Two motor bodies, each 138 x 60 mm in plan, stand one above the other with this piece between them, the lower one's top 25 mm above its motor axis, the upper one's underside 55 mm below its own, and the axes 130 mm apart. From the middle of the lower face, M5 threads wait in the upper body at ±55 by ±23.5 mm, two M5 screws rise from below at 0 by ±23.5 mm, 7 mm centring sleeves sit in seats 2 mm deep at (−17.5, −17.5) and (17.5, 17.5) mm in the lower joint and at (−55, −23.5) and (55, 23.5) mm in the upper one, and a hex key must reach clamp screws in the lower body at ±40 by 22 mm with everything in place. Two stop plungers enter the front face with 12 x 10 mm shanks at heights 0 to 10 and 45.5 to 55.5 mm, the upper one reaching into a 36 mm wide channel along the upper body's underside, which is free for 6.5 mm above the joint; their heads, 26 mm wide, 30 mm long and 8 mm deeper towards mid-height, start 8 mm behind that face, move back 2.8 mm against an 8 mm rubber pad with 3.8 kN, and are each kept in by an M4 shoulder screw 18 mm behind the face, for 60 units a year.

The axis spacing fixes the height: 130 − 25 − 55 = 50 mm. I mill the block from 6061, both joint faces first and then the sides, and anodise it.

The upper body's screws need room for heads and a driver. Four side windows, 35 mm high and 14 mm deep, leave 7 mm of metal under the upper joint. Holes of 9.5 mm through their floors let screws and driver in from below. The two far windows are 12 mm wider, so a key also reaches the 5.5 mm holes over the lower clamp screws.

Each plunger has a stepped pocket. Its shallower level is 7.5 mm longer than the head, so the 8 mm pad sits squeezed by 0.5 mm and holds the plunger forward. The deepest 2 mm is only 2.8 mm longer than the head, and that step is the solid stop.

The model, in CadQuery:

```python
"""Connecting block."""

import cadquery as cq

PITCH = {2.5: 0.45, 3: 0.5, 4: 0.7, 5: 0.8, 6: 1, 8: 1.25}  # ISO coarse threads
CLEAR = {2.5: 2.9, 4: 4.5, 5: 5.5, 6: 6.6}  # ISO 273 medium
SHOULDER_M = 4
LEAD = 0.3  # lead-in at a hole's mouth
SEAT_D, SEAT_DEEP = 7, 2  # milled seat for a 7 mm centring sleeve
BODY_L, BODY_W = 138, 60
CORNER_X = 55
CORNER_Y = 23.5
PATTERN = 35
CLAMP_X = 40
CLAMP_Y = 22
BLOCK_H = 50
WINDOW_W, WINDOW_H, WINDOW_Z, WINDOW_R, WINDOW_DEEP = 19, 35, 25.5, 3, 14
KEY_ROOM = 12  # the far windows are this much wider, so that a hex key reaches the lower body's clamp screws
ACCESS_D, TIE_THREAD = 9.5, 12  # screw and driver pass through the windows' floors
BAR_W, BAR_H, BAR_OUT = 12, 10, 35
BAR_SUNK_TOP, BAR_PLAY = 4.5, 0.1  # the upper bar lies this deep in its groove, the lower one wholly
HEAD_X, HEAD_L, HEAD_W, HEAD_DROP, HEAD_R = 8, 30, 26, 8, 3.2  # each bar is a plunger, whose head slides in a pocket of the block
BAR_GIVE, BAR_STEP = 2.8, 2  # the head's stroke, and the height of the step in its pocket that ends it
PAD_T = 8
PAD_SQUEEZE = 0.5
BAR_SCREW_X = 18
BAR_THREAD = 9.5
DOWN = (0, 0, -1)
UP = (0, 0, 1)
SIDES = (-1, 1)


def four(x, y):
    return [(i * x, j * y) for i in SIDES for j in SIDES]


CLAMPS = [(s * CLAMP_X, CLAMP_Y) for s in SIDES]
CORNERS, SQUARE = four(CORNER_X, CORNER_Y), four(PATTERN / 2, PATTERN / 2)


def facing(point, way):
    """A place whose z axis points out of a face."""
    return cq.Plane(origin=point, xDir=(1, 0, 0), normal=way).location


def thread(size, deep):
    """The steps of a blind tapped hole: the thread, and its core three pitches deeper."""
    return (size, deep), (round(size - PITCH[size], 1), deep + 3 * PITCH[size])


def hole(*steps, lead=LEAD):
    """A stepped hole below z = 0, from (diameter, depth) pairs, with a 45 degree lead-in."""
    outline, level = [(0, 0), (steps[0][0] / 2 + lead, 0)], lead
    for d, deep in steps:
        outline += [(d / 2, -level), (d / 2, -deep)]
        level = deep
    outline = [*dict.fromkeys(outline), (0, -level)]
    return cq.Workplane("XZ").polyline(outline).close().revolve(360, (0, 0), (0, 1)).val()


def drill(body, cutter, points, z, way):
    """Cut the same hole at each point of a face at height z."""
    for x, y in points:
        body = body.cut(cutter.moved(facing((x, y, z), way)))
    return body


def head_outline(give=0):
    """The corners of a stop bar's head from above, with x = 0 at the block's front face; with give, the room that it slides in."""
    back, w = HEAD_X + HEAD_L + give, HEAD_W / 2
    return [(HEAD_X, -w), (back, -w), (back, w), (HEAD_X, w)]


def bar_outline(give=0):
    """The head with the shank before it."""
    w = BAR_W / 2
    return [(-BAR_OUT, -w), (HEAD_X, -w), *head_outline(give), (HEAD_X, w), (-BAR_OUT, w)]


def bar_room():
    """(outline, depth below the groove's floor): the groove, the pad's bay, and the head's pocket."""
    pad = PAD_T - PAD_SQUEEZE
    return [(bar_outline(pad), 0), (head_outline(pad), HEAD_DROP - BAR_STEP), (head_outline(BAR_GIVE), HEAD_DROP)]


def windows(side):
    """The two windows of the near (-1) or the far (1) side."""
    wider = KEY_ROOM if side > 0 else 0
    return (
        cq.Workplane("XZ", origin=(0, side * BODY_W / 2, 0))
        .pushPoints([(s * (CORNER_X - wider / 2), WINDOW_Z) for s in SIDES])
        .rect(WINDOW_W + wider, WINDOW_H)
        .extrude(side * WINDOW_DEEP)
        .edges("|Y")
        .fillet(WINDOW_R)
    )


block = cq.Workplane("XY").box(BODY_L, BODY_W, BLOCK_H, centered=(True, True, False))
for s in SIDES:
    block = block.cut(windows(s))

block = drill(block, hole((CLEAR[5], BLOCK_H / 2)), CLAMPS, 0, DOWN)  # for the hex key
block = drill(block, hole((SEAT_D, SEAT_DEEP), (CLEAR[5], BLOCK_H / 2)), CORNERS, BLOCK_H, UP)
block = drill(block, hole((ACCESS_D, BLOCK_H / 2)), CORNERS, 0, DOWN)
block = drill(block, hole((SEAT_D, SEAT_DEEP)), SQUARE[::3], 0, DOWN)
block = drill(block, hole(*thread(5, TIE_THREAD)), [(0, s * CORNER_Y) for s in SIDES], 0, DOWN)

for floor, s in ((BLOCK_H - BAR_SUNK_TOP, 1), (BAR_H + BAR_PLAY, -1)):  # room for the stop bars
    for outline, below in bar_room():
        room = (
            cq.Workplane("XY", origin=(-BODY_L / 2, 0, floor - s * below))
            .polyline(outline)
            .close()
            .extrude(s * (below + BAR_H + BAR_PLAY))
            .edges("|Z")
            .fillet(HEAD_R)
        )
        block = block.cut(room)
    screw = hole(*thread(SHOULDER_M, BAR_THREAD), lead=0)
    block = drill(block, screw, [(BAR_SCREW_X - BODY_L / 2, 0)], floor - s * HEAD_DROP, (0, 0, s))

result = block
```
